A hand lever folds from upright to level, pointing to the front, and it needs one stop for both ends of that quarter turn.

Datum: the lever's pivot axis; y to the rear, z up, in mm. The lever is a flat bar 30 wide and 8 thick, centred on the pivot. Its grip is 475 from the pivot and its tail reaches 32 beyond it on the other side, where its corners are rounded with radius 5. The lever turns 0.5 mm beside a fixed steel tongue, 8 thick, which reaches from y -15 to 90 and from z -15 to 29. The stop goes on that tongue, on the lever's side, and must not rise above it.

An operator may put 200 N on the grip, crosswise, in either position. The lever must move freely in between. 150 a year, indoors.

Upright, the lever's rear edge stands at y 15. Level, its tail points to the rear with its upper edge at z 15. A block whose corner sits at y 15, z 15 meets both: its front face stops the upright lever and its underside stops the tail.

The block is 40 mm long, 14 mm high and 8 mm thick, laser cut from S235. At 14 mm high it ends flush with the tongue's top. It overlaps the lever's thickness by 7.5 mm.

The harder case is the lowered lever, whose tail bears only from y 15 to 27, where its rounding starts: 200 N x 475 mm, taken about 21 mm from the pivot, is 4.5 kN. Over 12 x 7.5 mm that presses with 50 MPa, which mild steel bears. The upright lever presses with 4.3 kN and 41 MPa.

The block is welded to the tongue, but plain 40 mm edges wouldn't allow it: a bead under its first 17 mm would hold the tail off, and one along the flush top would rise above the tongue. So its top edge on the tongue's side has a 4 mm bevel, ground on after cutting. The bevel is filled with weld and ground flush with the top and the front face, so that the upright lever still bears on the full 14 mm. A 4 mm fillet runs down the block's rear end and forward along the underside as far as y 35, which is 3 mm behind the tail; no bead stands on the front face. Both are zinc plated afterwards.

The part in FreeCAD (millimetres):

```python
"""Lever stop. The raised lever meets its front, the lowered lever's tail its underside; drawn from the pivot, with x to the rear, y up and z out from the tongue's side"""

import FreeCAD as App
import Part
from FreeCAD import Vector

LEVER_WIDTH = 30
LEVER_T = 8
BEVEL = 4  # filled with weld and ground flush

edge = LEVER_WIDTH / 2
block = Part.makeBox(40, 14, LEVER_T, Vector(edge, edge, 0))
weld_edge = [e for e in block.Edges if (e.CenterOfMass - Vector(edge + 20, edge + 14, 0)).Length < 0.01]  # the top one on the tongue's side
result = block.makeChamfer(BEVEL, weld_edge)
Part.show(result)
```
